Draw the shadow blade for a tilting sundial. Datum: centre of the hour plate's top; x east, y north.

The hour lines meet on the plate at y = -16.5 and are drawn for a sloping edge at 60° with sides 1.4 mm each side of noon. The blade folds west about an axis on the noon line, 4 mm above the plate. Posts face it at y = -16.75 and y = 12.75, and a 1.2 mm spring pin stands 3.2 mm out of each.

Folded, its tip rests on the plate's ring, between radii 23 and 32.5 mm, and must not overhang. Raised, it is stopped upright by a stud 3 mm across and 1.8 mm high at (-2.9, -6.3), on a crossbar that fills y = -8.8 to -3.8 at noon.

A finger may push the tip sideways with 10 N. We want an open, ornamental look without hand filing. 1,000 a year, outdoors on dry days.

An open blade with rounded edges would take long filing if cut from sheet. Investment casting in brass gives both at once, and 1,000 a year can carry one wax mould. The casting is blackened.

The hour lines fix the 2.8 mm thickness and the 60° edge, which aims at y = -16.5. The tip stands 31.5 mm from the axis; folded, it still lies on the ring. A window and a curved brace lighten the blade, and the cast edges have 0.5 mm radii.

A heel below the axis meets the stud. It is milled to 3.7 mm from the axis, and to 3.4 mm on the stud's side. Without that relief its corner would swing past the crossbar with only 0.04 mm to spare; now it has 0.3 mm. The 10 N push becomes 10 × 31.5/3.4 = 93 N at the heel, so that joint needs a test.

The ends are cast solid and jig drilled 1.2 mm, 3.6 mm deep, for the pins. They leave 0.2 mm at each post.

The model, in FreeCAD:

```python
"""Gnomon. Folded toward -x about the y axis. Raised, its sloping edge aims at the centre of the hour lines.

The origin is on the folding axis, 4 mm above the centre of the hour plate's top.
"""

from math import radians, sin, tan
import FreeCAD as App
import Part
from FreeCAD import Vector

LATITUDE = 60
CORNER = 0.6
PIN_HOLE = 1.2
HOURS_Y = -16.5
POST_D = 5.5
POST_Y = (-19.5, 15.5)
GNOMON_T, GNOMON_H, GNOMON_BAR, GNOMON_AXIS, GNOMON_TIP, GNOMON_EDGE, GNOMON_GAP = 2.8, 31.5, 3.5, 4, 3, 0.5, 0.2
GNOMON_BRACE = [(-GNOMON_BAR / 2, 6.3, 1), (-8.3, 8.4, 7), (-14.6, 2.6, 3), (-18.8, 5.1, 3), (-22.3, 3.7, 2)]  # x, y, radius
GNOMON_WINDOW = [(-GNOMON_BAR / 2, -9.5, 0.8), (-GNOMON_BAR / 2, 4.2, 2), (-7.8, 5.4, 4), (-12.6, 0.3, 2.5), (-18.3, 0.3, 0.8)]
GNOMON_ENDS = (POST_Y[0] + POST_D / 2 + GNOMON_GAP, POST_Y[1] - POST_D / 2 - GNOMON_GAP)
HEEL_Y, HEEL_L, HEEL_RELIEF = (-9.5, -3.8), 3.7, 0.3
GNOMON_HOLE_L = 3.6


def rounded(*corners):
    """A face through corners (x, y, radius)."""
    points = [Vector(x, y, 0) for x, y, radius in corners]
    arcs = []
    for i, point in enumerate(points):
        radius = corners[i][2]
        back = (points[i - 1] - point).normalize()
        ahead = (points[(i + 1) % len(points)] - point).normalize()
        half = back.getAngle(ahead) / 2
        reach = radius / tan(half)
        middle = point + (back + ahead).normalize() * (radius / sin(half) - radius)
        arcs.append((point + back * reach, middle, point + ahead * reach))
    edges = []
    for i, arc in enumerate(arcs):
        edges.append(Part.LineSegment(arcs[i - 1][2], arc[0]).toShape())
        edges.append(Part.Arc(*arc).toShape())
    return Part.Face(Part.Wire(edges))


bar, t, heel, (south, north) = GNOMON_BAR / 2, GNOMON_T / 2, 2 * GNOMON_AXIS, GNOMON_ENDS
foot, tip = (HOURS_Y + (GNOMON_AXIS + h) / tan(radians(LATITUDE)) for h in (bar, GNOMON_H))

outline = rounded((bar, south, CORNER), (bar, HEEL_Y[0], 1.2), (heel, HEEL_Y[0], CORNER), (heel, HEEL_Y[1], CORNER),
                  (bar, HEEL_Y[1], 0.8), (bar, north, CORNER), (-bar, north, CORNER), *GNOMON_BRACE,
                  (-GNOMON_H, tip + GNOMON_TIP, 0.9), (-GNOMON_H, tip, 1.5), (-bar, foot, 2), (-bar, south, CORNER))
window = rounded(*GNOMON_WINDOW).extrude(Vector(0, 0, GNOMON_T))
gnomon = outline.extrude(Vector(0, 0, GNOMON_T)).cut(window).translated(Vector(0, 0, -t))
gnomon = gnomon.makeFillet(GNOMON_EDGE, [e for e in gnomon.Edges if e.BoundBox.ZLength < 0.1])

# the heel is milled to swing clear over the crossbar
profile = [(HEEL_L, t), (HEEL_L, 0), (HEEL_L - HEEL_RELIEF, -t), (heel, -t), (heel, t), (HEEL_L, t)]
milled = Part.Face(Part.makePolygon([Vector(x, south, z) for x, z in profile])).extrude(Vector(0, -2 * south, 0))
gnomon = gnomon.cut(milled)

for y in GNOMON_ENDS:
    pin = Part.makeCylinder(PIN_HOLE / 2, 2 * GNOMON_HOLE_L, Vector(0, y - GNOMON_HOLE_L, 0), Vector(0, 1, 0))
    gnomon = gnomon.cut(pin)

result = gnomon
Part.show(result)
```
